This box joins the rear of a robot's base to its connector plate and covers the wiring between. Build rate is 400 a year, one per robot.

Take the floor as height zero. The base offers a flat vertical face 222 mm wide at its foot and 215 mm at its top, up to 172 mm high, with four M6 threads 194 mm apart across and 100 mm apart in height, centred at 98 mm. Between them is a cable window, 116 × 94 mm.

The connector plate measures 152 × 126 mm, is centred at the same height, and comes off for service by four M4 screws on 140 × 114 mm. It seals on a flat gasket. Sockets, a circuit board and leads on its back fill 116 × 96 mm and reach 40 mm inward; an earth screw stands 6 mm off the base. Plate and sockets weigh about 1 kg.

A stop dog sweeps past above 187 mm. Expect spatter, dust and splashes.

The load is small, so stiffness of the gasket rim and closed corners matter more than strength. I use 1.52 mm DC01 sheet, laser-cut and bent six times, with the four corners welded against splashes and the whole powder-coated.

The body is 170 × 140 mm and 62 mm deep. That clears the 40 mm of sockets and leads and the earth screw with room for the cables to turn. Its top lies at 168 mm, below the dog. Two side tabs of 20 mm carry the M6 holes, so the screws are reached from outside. The top and bottom walls meet the base only with their 1.52 mm edges, so a bead of liquid sealant goes all round that joint.

The window is 126 × 102 mm. Everything on the plate's back passes through it, and a rim 12 to 13 mm wide remains under the plate's edge for the gasket. Sheet this thin can't hold an M4 thread, so four 5.4 mm holes take clinch nuts.

CAD program (CadQuery, mm):

```python
"""Connector box. The origin is the middle of the face under the connector plate, 98 mm above the floor; +y points up and +z toward the base."""

import cadquery as cq

CLEARANCE = {3: 3.4, 4: 4.5, 5: 5.5, 6: 6.6, 8: 9, 10: 11, 12: 13.5}

SHEET, BEND_R = 1.52, 1.5
BOX_WIDTH, BOX_Z, BOX_DEPTH, BOX_TAB = 170, (28, 168), 62, 20
BOX_HEIGHT = BOX_Z[1] - BOX_Z[0]
BOX_CORNER = 0.15  # the corners close to this gap and are welded
BOX_WINDOW = (126, 102)

BOX_BEND = SHEET + BEND_R
BOX_FLAT = BOX_WIDTH - 2 * BOX_BEND
CLINCH_HOLE = 5.4

u, v = BOX_WIDTH / 2, BOX_HEIGHT / 2


def inner_bend(edge):
    c = edge.Center()
    return abs(c.x) < u + 1 and SHEET / 2 < c.z < BOX_DEPTH - SHEET / 2


def outer_bend(edge):
    c = edge.Center()
    return abs(c.x) < u + 1 and not SHEET / 2 < c.z < BOX_DEPTH - SHEET / 2


# floor, side walls and mounting flanges
hat = [
    (-u - BOX_TAB, BOX_DEPTH - SHEET),
    (-u, BOX_DEPTH - SHEET),
    (-u, 0),
    (u, 0),
    (u, BOX_DEPTH - SHEET),
    (u + BOX_TAB, BOX_DEPTH - SHEET),
    (u + BOX_TAB, BOX_DEPTH),
    (u - SHEET, BOX_DEPTH),
    (u - SHEET, SHEET),
    (-u + SHEET, SHEET),
    (-u + SHEET, BOX_DEPTH),
    (-u - BOX_TAB, BOX_DEPTH),
]
part = cq.Workplane("XZ").polyline(hat).close().extrude(v, both=True)
part = part.edges("|Y").filter(inner_bend).fillet(BEND_R)
part = part.edges("|Y").filter(outer_bend).fillet(BOX_BEND)

# end walls, clear of the side bends
for way in (-1, 1):
    relief = (
        cq.Workplane("XY")
        .box(BOX_WIDTH, BOX_BEND, BOX_BEND, centered=(True, True, False))
        .translate((0, way * (v - BOX_BEND / 2), 0))
    )
    wall = (
        cq.Workplane("XY")
        .box(BOX_WIDTH - 2 * (SHEET + BOX_CORNER), SHEET, BOX_DEPTH - BOX_BEND, centered=(True, True, False))
        .translate((0, way * (v - SHEET / 2), BOX_BEND))
    )
    part = part.cut(relief).union(wall)

# floor bent up into the end walls
hollow = (
    cq.Workplane("XY", origin=(0, 0, SHEET))
    .box(BOX_FLAT, BOX_HEIGHT - 2 * SHEET, BOX_DEPTH - SHEET, centered=(True, True, False))
    .edges("|X and <Z")
    .fillet(BEND_R)
)
channel = (
    cq.Workplane("XY")
    .box(BOX_FLAT, BOX_HEIGHT, BOX_DEPTH, centered=(True, True, False))
    .edges("|X and <Z")
    .fillet(BOX_BEND)
    .cut(hollow)
)
part = part.union(channel)

window = (
    cq.Workplane("XY")
    .box(*BOX_WINDOW, SHEET, centered=(True, True, False))
    .edges("|Z")
    .fillet(10)
)
part = part.cut(window)

# mounting holes in the flanges and clinch holes in the floor
top = cq.Workplane("XY", origin=(0, 0, BOX_DEPTH))
part = part.copyWorkplane(top).rarray(BOX_WIDTH + 24, 100, 2, 2).hole(CLEARANCE[6])
part = part.copyWorkplane(top).rarray(140, 114, 2, 2).hole(CLINCH_HOLE)

result = part
```
